Behind a switchboard's seven drawers, live bars must be parted from the cable compartment. The outgoing contact blades cross this partition and need backing. Places are from the frame's front (y) and the floor (z), in mm.

- Blades: flat copper 5 thick, on edge, their front faces at y = 480. Three for each drawer.
- Five drawers: blades 20 high, 35 apart, the middle ones at z = 916, 1,156, 1,396, 1,636 and 1,876. Two drawers: 30 high, 45 apart, the middle ones at z = 302 and 622.
- Pushing a drawer in presses each blade backward with up to 35 N.
- Up to 400 A and 400 V; 10 of air between phases.
- Fixed to steel ties with 6.3 screws at y = 529 and 849, z = 800 and 1,500.
- Room: y up to 934, z from 82 to 1,950.
- Rubber terminal covers snap into 7 mm holes at y = 496, 56 above and below the middle blade (71 for the larger).
- 200 a year.

The partition touches live blades, so it has to insulate. Steel would need a bushing for each of the 21 blades and would heat round single phases. I take GPO-3 glass-polyester laminate, 10 mm thick, which resists tracking and is stiff enough to stand on four screws. The sheet is 468 × 1,849 mm.

Its front edge is at y = 465, with a notch for each blade. The notches end at y = 485, on the blades' rear faces, so the board takes the 35 N in its own plane. They are open in front, so the board can be put in from behind after the blades. Between them, teeth reach 15 mm in front of the blades and part the phases.

Notches are 0.6 mm higher than the blades. A router leaves round corners where the blades' edges must lie, so these are drilled out to 4.5 mm. At 200 a year, routing from sheet needs no mould. Fourteen 7 mm holes take the terminal covers.

The part in CadQuery (millimetres):

```python
"""Blade barrier. Parts the vertical bars' duct from the cable compartment; its notches carry the outgoing blades and back them up.

Drawn lying flat: x here is the frame's y, and y here is the height above the floor. The face at z = 0 looks into the cable compartment.
"""

import cadquery as cq

DEPTH = 1000
SHEET = 2
GRID = 20
POST_WEB = 50
FRAME_D = DEPTH - SHEET
WALL_Y = 430  # rear face of the middle row of uprights
REAR_Y = FRAME_D - POST_WEB
TIE_ZS = (800, 1500)
RAIL_PITCH = 4 * GRID
TROUGH_Z = 1950
WALL_Z = 100
WALL_TOP = TROUGH_Z - 1
BOARD = 10
RELIEF = 4.5
CLEAR_6_3 = 7
BOOT_STUD = 7
BOOT_STUD_Y = 16
UNITS_TOP = 1940
BEAM_END_T = 14
BARRIER_BACK = REAR_Y - BEAM_END_T - 1
SLOT_PLAY = 0.6
DRAWER_HEIGHTS = (160, 240, 240, 240, 240, 320, 320)
DRAWER_ZS = tuple(UNITS_TOP - sum(DRAWER_HEIGHTS[: k + 1]) for k in range(len(DRAWER_HEIGHTS)))
LINK_T = 5
BLADE_TOOTH = 15
ADAPTER_D = 40
BLADE_Y = WALL_Y + BOARD + ADAPTER_D
LIGHT = {"z": 96, "pitch": 35, "link": 20}  # 250 A
HEAVY = {"z": 122, "pitch": 45, "link": 30}  # 400 A
FRAMES = tuple(HEAVY if height == 320 else LIGHT for height in DRAWER_HEIGHTS)

BARRIER_SCREWS = [((WALL_Y + REAR_Y) / 2 + k * RAIL_PITCH, z) for k in (-2, 2) for z in TIE_ZS]


def levels(frame):
    """The heights of a drawer's three poles."""
    return [frame["z"] + k * frame["pitch"] for k in (-1, 0, 1)]


def boot_studs(frame):
    return [(BOOT_STUD_Y, side * (1.5 * frame["pitch"] + BOOT_STUD / 2)) for side in (-1, 1)]


front = BLADE_Y - BLADE_TOOTH
part = (
    cq.Workplane("XY")
    .moveTo((front + BARRIER_BACK) / 2, (WALL_Z + WALL_TOP) / 2)
    .rect(BARRIER_BACK - front, WALL_TOP - WALL_Z)
    .extrude(-BOARD)
)

# Notches for the blades, their inner corners drilled out
notches = [(z + h, (frame["link"] + SLOT_PLAY) / 2) for z, frame in zip(DRAWER_ZS, FRAMES) for h in levels(frame)]
notch_end = BLADE_Y + LINK_T
inset = RELIEF / 3
for z, half in notches:
    part = (
        part.pushPoints([((WALL_Y + notch_end) / 2, z)])
        .rect(notch_end - WALL_Y, 2 * half)
        .cutBlind(-BOARD)
    )
corners = [(notch_end - inset, z + side * (half - inset)) for z, half in notches for side in (-1, 1)]
part = part.pushPoints(corners).circle(RELIEF / 2).cutBlind(-BOARD)

part = part.pushPoints(BARRIER_SCREWS).circle(CLEAR_6_3 / 2).cutBlind(-BOARD)
studs = [(BLADE_Y + y, z + frame["z"] + h) for z, frame in zip(DRAWER_ZS, FRAMES) for y, h in boot_studs(frame)]
part = part.pushPoints(studs).circle(BOOT_STUD / 2).cutBlind(-BOARD)

result = part
```
